A small toy gearbox needs a lid that holds its shafts upright and its motor down. Datum: floor under the toy's middle, x left, y rear, z up, in mm.
- Tray: rim at z 43.6, two 4.9 mm bosses for 2.3 mm pan-head screws at (2.4, 5) and (−25, −18).
- Spindle: 2 mm, turning at up to 440 rpm, on (0, −24), ends at z 42.8; its gear's hub ends at 38.8.
- Fixed gear pin: 2 mm, on (−11.1, −18.3), ends at z 43.4; the gear on it ends at 41.55.
- Motor: lies along y from −3.2 to 21.8 on x −11.1, z 36.05. It is 20.1 wide with flats 15.1 apart, the upper at z 43.6. Its nose boss, 6.1 across, points forward.
- Ribs of the toy's deck pass overhead at z 45.2, beside the screws' heads. The speaker's back, 13.5 across on (0, 16.5), hangs lower, at z 45.

With the motor stalled, the spindle's upper end pushes sideways with about 5 N. Grease is allowed. 200,000 a year.

Only 1.4 mm lies between the tray's rim and the speaker above, and 1.6 mm under the ribs, so the lid is a flat plate of 1.2 mm. That leaves 0.2 mm under the speaker. Everything else hangs down from it, which also suits a simple two-part mould. ABS is stiff enough, and with grease it bears a steel spindle under 5 N.

A 4.8 mm post reaches down to 0.4 mm above the spindle gear's hub. Its blind 2.1 mm bore holds the last 3.6 mm of the spindle: 5 / (2 × 3.6) = 0.7 MPa. A shorter post takes the gear pin in a 2.04 mm bore and stops 0.1 mm above the gear, so that the gear can't climb out of mesh.

The plate lies on the motor's upper flat. A rib comes down to 0.05 mm above its nose boss and keeps the nose in its cradle. Four short tabs beside the motor locate the lid sideways in the tray, and the gear pin locates it lengthwise, before the two screws go in.

The model, in build123d:

```python
"""Gearbox lid."""

from math import cos, radians, sin, tan
from build123d import *

WALL = 1.5
RIB = 1.2
CORE_DRAFT = 0.6
CLEAR_D = 2.5
BOSS_D = 5
SHAFT_D = 2
RUN_D = 2.1
TURRET_Y = -24
ROOF_Z = 27
MODULE = 0.5
COMPOUND_PINION_TEETH = 10
SPINDLE_TEETH = 40
SPUR_CENTRES, COMPOUND_ANGLE = MODULE * (COMPOUND_PINION_TEETH + SPINDLE_TEETH) / 2, 153  # the play in the bores only opens the mesh
COMPOUND_X, COMPOUND_Y = SPUR_CENTRES * cos(radians(COMPOUND_ANGLE)), TURRET_Y + SPUR_CENTRES * sin(radians(COMPOUND_ANGLE))
COMPOUND_ROOT = 2.8
CROWN_WEB = 1.2
SPINDLE_GEAR_Z = 34.2
SPINDLE_HUB_L = 4.6
GEAR_PIN_Z, GEAR_PIN_L = 29.4, 14
MOTOR_D = 20.1
MOTOR_FLATS = 15.1
MOTOR_L = 25
MOTOR_SHAFT_L = 9
MOTOR_BOSS_D = 6.1
TRAY_Z = ROOF_Z + WALL
MOTOR_NOSE = 6.1
MOTOR_Y, MOTOR_Z, LID_Z = COMPOUND_Y + MOTOR_NOSE + MOTOR_SHAFT_L, TRAY_Z + MOTOR_FLATS / 2, TRAY_Z + MOTOR_FLATS
LID_SCREWS = [(2.4, 5), (-25, -18)]
UP = Vector(0, 0, 1)
DOWN = Vector(0, 0, -1)
AFT = Vector(0, 1, 0)
LEFT = Vector(1, 0, 0)
BASED = (Align.CENTER, Align.CENTER, Align.MIN)
CUT = Mode.SUBTRACT
SIDES = (1, -1)


def slope(angle):
    return tan(radians(angle))


def facing(at, way):
    """A work plane at a point; its x is the product's x, or y where it faces along x."""
    return Plane(at, x_dir=AFT if abs(way.X) > 0.5 else LEFT, z_dir=way)


def boss(places, way, d, length, mode=Mode.ADD, draft=CORE_DRAFT):
    """Round features, d across at each place, that narrow along way (or widen, with a negative draft)."""
    with Locations(*[facing(at, way) for at in places]):
        if draft:
            Cone(d / 2, d / 2 - length * slope(draft), length, align=BASED, mode=mode)
        else:
            Cylinder(d / 2, length, align=BASED, mode=mode)


def drafted(outline, planes, length, mode=Mode.ADD, draft=CORE_DRAFT):
    """A sketch, extruded with draft from each of the planes."""
    solids = [Solid.extrude(face, UP * length) for face in outline.faces()]
    if draft:
        solids = [solid.draft(solid.faces().sort_by(Axis.Z)[1:-1], Plane.XY, draft) for solid in solids]
    add([plane * solid for plane in planes for solid in solids], mode=mode)


def rib(places, way, width, height, length, mode=Mode.ADD, draft=CORE_DRAFT, radius=0):
    """Rectangular features that narrow along way."""
    with BuildSketch(mode=Mode.PRIVATE) as outline:
        RectangleRounded(width, height, radius) if radius else Rectangle(width, height)
    drafted(outline.sketch, [facing(at, way) for at in places], length, mode, draft)


def gearbox_plan(grown=0.0):
    """The room for the two gears and the motor."""
    with BuildSketch(mode=Mode.PRIVATE) as plan:
        with Locations((0, TURRET_Y)):
            Circle(11.2 + grown)
        with Locations((COMPOUND_X, COMPOUND_Y)):
            Circle(MOTOR_D / 2 + 0.25 + grown)
            Rectangle(MOTOR_D + 0.5 + 2 * grown, MOTOR_Y + MOTOR_L + 0.3 + grown - COMPOUND_Y, align=(Align.CENTER, Align.MIN))
    return plan.sketch


with BuildPart() as lid:
    with BuildSketch(Plane.XY.offset(LID_Z)):
        add(gearbox_plan(1.15))
        with Locations(*LID_SCREWS):
            Circle(BOSS_D / 2 + 0.3)
    extrude(amount=RIB)
    boss([(0, TURRET_Y, LID_Z)], DOWN, 4.8, LID_Z - SPINDLE_GEAR_Z - SPINDLE_HUB_L - 0.4)
    boss([(COMPOUND_X, COMPOUND_Y, LID_Z)], DOWN, 4.8, LID_Z - MOTOR_Z - COMPOUND_ROOT - CROWN_WEB - 1.6)
    rib([(COMPOUND_X, MOTOR_Y - 0.8, LID_Z)], DOWN, MOTOR_BOSS_D - 0.3, RIB, LID_Z - MOTOR_Z - MOTOR_BOSS_D / 2 - 0.05)  # holds the motor's nose down
    rib([(COMPOUND_X + s * (MOTOR_D / 2 - 0.5), MOTOR_Y + y, LID_Z) for s in SIDES for y in (3, MOTOR_L - 3)], DOWN, RIB, 4, 1.5, draft=5)  # locate it sideways in the tray
    boss([(0, TURRET_Y, LID_Z - 0.3)], DOWN, RUN_D, 8, CUT, 0)
    boss([(COMPOUND_X, COMPOUND_Y, GEAR_PIN_Z + GEAR_PIN_L + 0.3)], DOWN, SHAFT_D + 0.04, 4, CUT, 0)
    boss([(x, y, LID_Z) for x, y in LID_SCREWS], UP, CLEAR_D, RIB, CUT, 0)

result = lid.part
```
